Outline and holes, please, for the management board of a two-cell server battery. It also carries 16 A the length of the pack.

Datum: the housing's centre line; x to the tail, y to the front.

- Room: x −89.7 to 90.8, 20.8 wide. Rails 1 mm wide bear its long edges.
- Cell tabs, 11 x 0.3, pass through at x −43.55 and 87.35; a sensing tap, 2 x 0.3, at x 22.05.
- Two thermistors at x −10 and 46, y 7: legs 0.4 thick, 1.6 apart.
- Fourteen 22 AWG wires, soldered around x −76.3, leave toward the front in a flat bundle 11.6 wide. They must be tied down by a 2.5 mm cable tie.
- A saddle of the cover, 12.5 wide, rises there from y 8.6 outward.
- A 2.2 mm screw at x −86, y 6.5.

The tabs lie 131 mm apart and the lead is beyond one of them, so the board runs the whole length: 178.5 x 20.4 mm, in 1 mm FR4.

The tab slots are 11.5 x 0.7 mm and the tap's is 2.8 x 0.7. That leaves 0.2 mm on each face of the strip, enough to drop it in and still fill with solder.

The wire holes are 1 mm, in two rows of seven at 2.5 mm pitch, which leaves room for a land round each. Two 3.2 mm holes, 13.2 mm apart, let the tie pass round the bundle and the board, between the joints and the front edge.

That edge is cut back 0.5 mm clear of the saddle and 1 mm wider on each side. The screw gets a 2.7 mm hole. Outline corners have a 1 mm radius, which a router leaves easily.

The part in CadQuery (millimetres):

```python
"""Board."""

import cadquery as cq

STEP_X = -45.3
DEPTH = 24
WALL = 1.5
MID = DEPTH / 2
BOSS_X = -86
BOSS_OFF = 6.5
EXIT_W = 12.5
SADDLE_Z = 21.8
SADDLE_T = 1.2
CELL_L = 65
STRIP_T = 0.3
STRIP_W = 11
TAP_W = 2
LINK_T = 2 * STRIP_T
MINUS_X = STEP_X + WALL + 0.1
CELL1_X = MINUS_X + STRIP_T
LINK_X = CELL1_X + CELL_L
CELL2_X = LINK_X + LINK_T
PLUS_X = CELL2_X + CELL_L
BOARD_X0, BOARD_X1, BOARD_W, BOARD_T, BOARD_R = -89, 89.5, 20.4, 1, 1
SLOT_W = 0.7
SCREW_HOLE = 2.7
TAP_X = CELL2_X - STRIP_T / 2
SLOTS = [(MINUS_X + STRIP_T / 2, STRIP_W + 0.5), (TAP_X, TAP_W + 0.8), (PLUS_X + STRIP_T / 2, STRIP_W + 0.5)]  # x, length
BEAD_XS = (-10, 46)
BEAD_OFF = 7
LEG_PITCH = 1.6
LEG_HOLE = 0.6
LEG_HOLES = [[(x + s * LEG_PITCH / 2, BEAD_OFF) for s in (-1, 1)] for x in BEAD_XS]
WIRE_HOLE = 1
LEAD_X = -76.3
WAYS = [(column, layer) for layer in (1, -1) for column in range(-3, 4)]
HOLE_PITCH = 2.5
HOLE_OFF = -6.25
WIRE_HOLES = [(LEAD_X + column * HOLE_PITCH, HOLE_OFF - layer * HOLE_PITCH / 2) for column, layer in WAYS]
TIE_OFF = 2
TIE_SPAN = 13.2
TIE_HOLE = 3.2
TIE_HOLES = [(LEAD_X + s * TIE_SPAN / 2, TIE_OFF) for s in (-1, 1)]

notch = (  # the cover's saddle rises here
    cq.Workplane("XY", origin=(LEAD_X, SADDLE_Z - SADDLE_T - MID - 0.5, 0))
    .box(EXIT_W + 2 * BOARD_R, BOARD_W, BOARD_T, centered=(True, False, False))
)
board = (
    cq.Workplane("XY", origin=(BOARD_X0, 0, 0))
    .box(BOARD_X1 - BOARD_X0, BOARD_W, BOARD_T, centered=(False, True, False))
    .cut(notch)
    .edges("|Z")
    .fillet(BOARD_R)
)
for x, length in SLOTS:
    slot = cq.Workplane("XY").center(x, 0).slot2D(length, SLOT_W, 90).extrude(BOARD_T)
    board = board.cut(slot)
for holes, d in ((WIRE_HOLES, WIRE_HOLE), (sum(LEG_HOLES, []), LEG_HOLE), (TIE_HOLES, TIE_HOLE), ([(BOSS_X, BOSS_OFF)], SCREW_HOLE)):
    board = board.faces(">Z").workplane(origin=(0, 0, 0)).pushPoints(holes).hole(d)

result = board
```
